- Lets a 24 k6 × 50 motor shaft drive a gearbox input made for 32 shafts.
- Datum: the mouth of the input's collet; depth runs inward.
- Collet: 32.03 bore, 45.5 deep, slotted at the mouth. A collar squeezes it over the first 13 mm.
- The collar stands 1 mm out of the mouth and has a 38.5 recess, 1.2 deep, in its outer face. While slack it must not slide off.
- The motor's pilot comes to 2.5 mm outside the mouth.
- Friction passes 68 N m, either way, at up to 4,000 rpm.
- The sleeve must stay in place while no motor is fitted, and go in and out by hand.
- 3,000 a year, in a dry, closed space.

The sleeve passes pressure from collet to shaft, and the torque back by friction. Over the 13 mm that is clamped, 68 N m makes 68,000 / (2π × 12² × 13) = 5.8 N/mm² of shear at the bore, so plain C45, blackened, is enough. What matters is that bore and outside run true, since any error shakes the motor. Both are turned in one holding and then ground.

One slit, 1.5 wide, lets the 4 mm wall close under the collar. The outside is 32.06, 0.03 over the collet's bore, so the sleeve springs in by hand and stays there. That closes its bore from 24.06 to 24.03, a sliding fit on the motor's shaft.

A lip, 38 across and 1 thick, stops the sleeve at the mouth. It lies in the collar's recess, flush with the collar's face, so it holds the slack collar on and keeps 1.5 clear of the motor's pilot. The body is 30 long, so it also guides the shaft beyond the 13 mm that is clamped.

The part in build123d (millimetres):

```python
"""Reducing sleeve. Takes a motor's shaft end IEC 60072 24 k6 x 50.

z = 0 is the sleeve's inner end, 30 deep in the collet. +z runs out toward the motor; the collet's mouth is at z = 30.
"""

import math
from build123d import *

EDGE = 0.5
FILLET = 0.5
PRESS = 0.01  # a third of what the sleeve's outside has over the collet's bore
LARGEST_SHAFT_D, SHAFT_PLAY = 32, 0.03  # F7 on the motor's k6 shaft
MOTOR_SHAFT_D = 24
COLLET_BORE_D = LARGEST_SHAFT_D + SHAFT_PLAY
SLIT_W = 1.5
SLEEVE_L, SLEEVE_LIP_D, SLEEVE_LIP_T = 30, 38, 1
SLEEVE_D = COLLET_BORE_D + 3 * PRESS  # it springs into the collet, and its bore closes to F7
SLEEVE_BORE_D = SLEEVE_D - (LARGEST_SHAFT_D - MOTOR_SHAFT_D)


def contour(corners):
    """The closed outline as segments (start, end, centre of the arc or None), in radius and z."""
    points = [Vector(corner[0] / 2, corner[1]) for corner in corners]
    eased = []
    for k, (point, corner) in enumerate(zip(points, corners)):
        size = corner[2] if len(corner) > 2 else 0
        back, on = ((points[(k + step) % len(points)] - point).normalized() for step in (-1, 1))
        half_angle = math.radians(back.get_angle(on)) / 2
        leg = size if size >= 0 else -size / math.tan(half_angle)
        centre = point - (back + on).normalized() * size / math.sin(half_angle) if size < 0 else None
        eased.append((point + back * leg, point + on * leg, centre))
    segments = []
    for (start, end, centre), (following, _, _) in zip(eased, eased[1:] + eased[:1]):
        segments += [(a, b, c) for a, b, c in ((start, end, centre), (end, following, None)) if (a - b).length > 1e-6]
    return segments


def half_section(corners):
    edges = []
    for start, end, centre in contour(corners):
        if centre is None:
            edges.append(Edge.make_line(start, end))
        else:
            middle = centre + ((start + end) / 2 - centre).normalized() * (start - centre).length
            edges.append(Edge.make_three_point_arc(start, middle, end))
    return Plane.XZ * Face(Wire(edges))


SLEEVE_OUTLINE = [
    (SLEEVE_BORE_D, 0), (SLEEVE_D, 0, EDGE), (SLEEVE_D, SLEEVE_L, -FILLET), (SLEEVE_LIP_D, SLEEVE_L),
    (SLEEVE_LIP_D, SLEEVE_L + SLEEVE_LIP_T, 0.2), (SLEEVE_BORE_D, SLEEVE_L + SLEEVE_LIP_T, EDGE)]

with BuildPart() as sleeve:
    revolve(half_section(SLEEVE_OUTLINE), Axis.Z)
    Box(SLIT_W, SLEEVE_LIP_D, SLEEVE_L + SLEEVE_LIP_T, align=(Align.CENTER, Align.MIN, Align.MIN), mode=Mode.SUBTRACT)

result = sleeve.part
```
